During TIG welding, a steel panel is pressed sideways against two fixed stops, which set its position and also carry the weld return. One stop may have to take all 240 N and the current of both torches, 300 A. It stands on a flat cable lug, on an insulator with an M10 thread on the vertical axis. From the lug's face, the panel's edge spans 19 to 53 mm in height, and it must come to rest 15 mm from the axis. Guide wheels leave a radius of 32 mm free. The contact spot wears and burns, and should be quick to renew. Make 24 a year.

The stop conducts first and locates second, so it is copper, with nickel plating to keep the contact face from tarnishing. A round pin 30 mm in diameter puts the panel 15 mm from the axis whichever way the pin is turned. When one spot has burnt, the fitter loosens the screw and turns the pin to a fresh side.

It is turned from bar, 46 mm high, and so meets the panel's edge over 27 mm. An 11 mm hole takes the M10 screw. An 18 mm recess, 14 mm deep, sinks its head 4 mm below the top. The foot is a flat ring of about 550 mm² inside its chamfers, and presses straight on the cable lug. Even if the lug covers only 400 mm² of it, 300 A gives 0.75 A/mm².

The screw hole has 0.5 mm of play to each side, so the pins must be set with a straightedge after turning.

The part in build123d (millimetres):

```python
"""Contact pin. Nickel-plated copper; it is turned on its screw to bring a fresh side to the panel."""

from math import acos, radians, sin, tan
from build123d import *

CONTACT_D = 30
CLEARANCE = {3: 3.4, 4: 4.5, 5: 5.5, 6: 6.6, 8: 9, 10: 11, 12: 13.5, 16: 17.5}
HEAD = {3: 5.5, 4: 7, 5: 8.5, 6: 10, 8: 13, 10: 16, 12: 18, 16: 24}
ADD, CUT = Mode.ADD, Mode.SUBTRACT


def outline(points, r=0):
    """A face through corners (x, y), or (x, y, radius) where a corner has a radius of its own."""
    spots, bends, edges = [Vector(*p[:2]) for p in points], [], []
    for k, b in enumerate(spots):
        radius = points[k][2] if len(points[k]) > 2 else r
        u, v = (spots[k - 1] - b).normalized(), (spots[(k + 1) % len(spots)] - b).normalized()
        half = acos(max(-1, min(1, u.dot(v)))) / 2
        bends.append((b + u * (radius / tan(half)), b + (u + v).normalized() * (radius / sin(half) - radius), b + v * (radius / tan(half))) if radius else (b,))
    for bend, following in zip(bends, bends[1:] + bends[:1]):
        if len(bend) == 3:
            edges.append(Edge.make_three_point_arc(*bend))
        if (following[0] - bend[-1]).length > 1e-6:
            edges.append(Edge.make_line(bend[-1], following[0]))
    return Face(Wire(edges))


def spun(at, points, mode=ADD):
    """Revolves the outline of (radius, z) about the plane's normal."""
    revolve(outline(points).moved(at.location * Plane.XZ.location), Axis(at.origin, at.z_dir), mode=mode)


def contour(steps, inside=False, edge=0.5, angle=45):
    """The (radius, z) line along turned steps (diameter, z0, z1), with its outer corners chamfered."""
    way, points = -1 if inside else 1, []
    for k, (d, z0, z1) in enumerate(steps):
        for z, other, inward in ((z0, k - 1, 1), (z1, k + 1, -1)):
            proud = not 0 <= other < len(steps) or way * (d - steps[other][0]) > 2 * edge
            points += [(d / 2 - way * edge, z), (d / 2, z + inward * edge / tan(radians(angle)))][::inward] if proud and d else [(d / 2, z)]
    return points


def turned(outside, bore=None):
    bore = bore or [(0, outside[0][1], outside[-1][2])]
    spun(Plane.XY, contour(outside) + contour(bore, True)[::-1])


def machine(features):
    for feature in features:
        add(feature.solids(), mode=CUT)


CONTACT_GRIP = 32
CONTACT_STEPS = [(CONTACT_D, 0, 46)], [(CLEARANCE[10], 0, CONTACT_GRIP), (HEAD[10] + 2, CONTACT_GRIP, 46)]
steps = CONTACT_STEPS
holes = ()

with BuildPart() as piece:
    turned(*steps)
    machine(holes)

result = piece.part
```
